- Job: carries the driven, steered rear wheel of a 15 kg robotic mower.
- Datum: steering axis; z up from the ground, x left, mm.
- Wheel: 150 across, 60 wide, axle at z 75. Axle shoulders 68 apart; ends of 10 with two flats 8 apart, fixed by nuts outside.
- Kingpin: steel, knurled end of 20.03, from z 165 to 179, with a 12 mm bore.
- Chassis floor: underside at z 176, with a 31 mm hole round the axis. Two stop pegs, 7 across, hang to z 172.6 at radius 20.5, 120 degrees to each side of straight back.
- Steering must end just past 100 degrees each way.
- The motor's lead leaves the axle on the left, climbs outside, passes inward through a rubber sleeve 11.6 across, and enters the kingpin from below.
- Load: 150 N sideways at the ground.
- Wet grass, stones. 20,000 a year.

A crown, two legs, a boss and a stop peg in one piece, 20,000 times a year: that is a die casting. A380 does it, with powder coating against wet grass. Only the kingpin's seat is drilled and reamed, to 20 mm, so that the knurled pin presses in.

Each leg is a channel that opens outward. The lead climbs beside the left one. A slot 12 mm wide at the top of that leg passes the lead and then holds its sleeve. The side force gives each leg 75 N at a lever of 93 mm. With a section modulus near 510 mm³ at the slot, that is 14 MPa, far below the alloy's yield. The crown bears more. The force acts at the ground, 75 mm under the axle, and this tilting moment of 11.3 N m pushes one leg up and pulls the other down with 156 N, 72 mm apart. At the boss's edge, 21 mm inward of the leg's web, the crown so takes 7.0 + 3.3 = 10.3 N m. Its plate and two ribs have a section modulus near 164 mm³ there: 63 MPa, against a yield of about 160 MPa.

The dropouts open downward, so the wheel goes in from below. They narrow from 9.2 to 8 mm, which leaves little play at the axle's flats. A 6 mm peg on the crown, 20.5 mm behind the axis, meets the chassis pegs at about 102 degrees.

The model, in FreeCAD:

```python
"""Fork."""

import math
import FreeCAD as App
import Part
from FreeCAD import Vector

REAR_R = 75
DRAFT = 1
FLOOR = 176
KINGPIN_Z = (165, 222)
FORK_X, CROWN_Z, STOP_R = 34, 168, 20.5


def rect(x0, x1, y0, y1, z, grow=0.0, r=0):
    """A closed rectangular wire at height z, set out by grow, its corners rounded by r."""
    x0, x1, y0, y1 = x0 - grow, x1 + grow, y0 - grow, y1 + grow
    if not r:
        return Part.makePolygon([Vector(x0, y0, z), Vector(x1, y0, z), Vector(x1, y1, z), Vector(x0, y1, z), Vector(x0, y0, z)])
    r += grow
    m = r * (1 - math.sqrt(0.5))
    corners = [
        (Vector(x0, y0 + r, z), Vector(x0 + m, y0 + m, z), Vector(x0 + r, y0, z)),
        (Vector(x1 - r, y0, z), Vector(x1 - m, y0 + m, z), Vector(x1, y0 + r, z)),
        (Vector(x1, y1 - r, z), Vector(x1 - m, y1 - m, z), Vector(x1 - r, y1, z)),
        (Vector(x0 + r, y1, z), Vector(x0 + m, y1 - m, z), Vector(x0, y1 - r, z)),
    ]
    edges = []
    for one, after in zip(corners, corners[1:] + corners[:1]):
        edges.append(Part.Arc(*one).toShape())
        edges.append(Part.LineSegment(one[-1], after[0]).toShape())
    return Part.Wire(edges)


def tiers(*rings):
    """A ruled solid through rings."""
    return Part.makeLoft(list(rings), True, True)


def pad(x0, x1, y0, y1, z0, z1, r=0, draft=DRAFT):
    """A rectangle raised from z0 to z1, narrowing by its draft."""
    grow = -abs(z1 - z0) * math.tan(math.radians(draft))
    return tiers(rect(x0, x1, y0, y1, z0, 0, r), rect(x0, x1, y0, y1, z1, grow, r))


def post(d, z0, z1, at=(0, 0)):
    """A round boss, d across at z0, narrowing toward z1."""
    h = abs(z1 - z0)
    return Part.makeCone(d / 2, d / 2 - h * math.tan(math.radians(DRAFT)), h, Vector(*at, z0), Vector(0, 0, math.copysign(1, z1 - z0)))


FORK_BORE = 20


def fork_slot():
    """It passes the lead with its plug, and then takes the slit sleeve."""
    return pad(22, FORK_X + 10, -6, 6, CROWN_Z + 4, CROWN_Z - 12, draft=3)


x, foot = FORK_X, REAR_R - 12

crown = pad(-x - 13, x + 13, -24, 24, CROWN_Z, CROWN_Z + 4, r=2)
posts = [
    post(29.4, CROWN_Z, FLOOR + 3),
    post(29.4, CROWN_Z, KINGPIN_Z[0]),
    post(6, CROWN_Z + 3, FLOOR - 0.6, (0, STOP_R)),
]

rib = pad(-x - 1, x + 1, 13.5, 17, CROWN_Z, CROWN_Z - 6, draft=2)
ribs = [rib, rib.mirror(Vector(0, 0, 0), Vector(0, 1, 0))]

leg = tiers(rect(x - 1.5, x + 13, -17, 17, CROWN_Z), rect(x + 0.3, x + 8, -15, 15, foot))
leg = leg.cut(tiers(rect(x + 5, x + 20, -10.5, 10.5, CROWN_Z), rect(x + 3.9, x + 22, -12, 12, foot)))
legs = [leg, leg.mirror(Vector(0, 0, 0), Vector(1, 0, 0))]

fork = crown.multiFuse(posts + ribs + legs).removeSplitter()

bore = Part.makeCylinder(FORK_BORE / 2, 25, Vector(0, 0, 160))
axle_slot = pad(-50, 50, -4.6, 4.6, foot, REAR_R + 5, draft=2)
for tool in (bore, axle_slot, fork_slot()):
    fork = fork.cut(tool)

result = fork.removeSplitter()
Part.show(result)
```
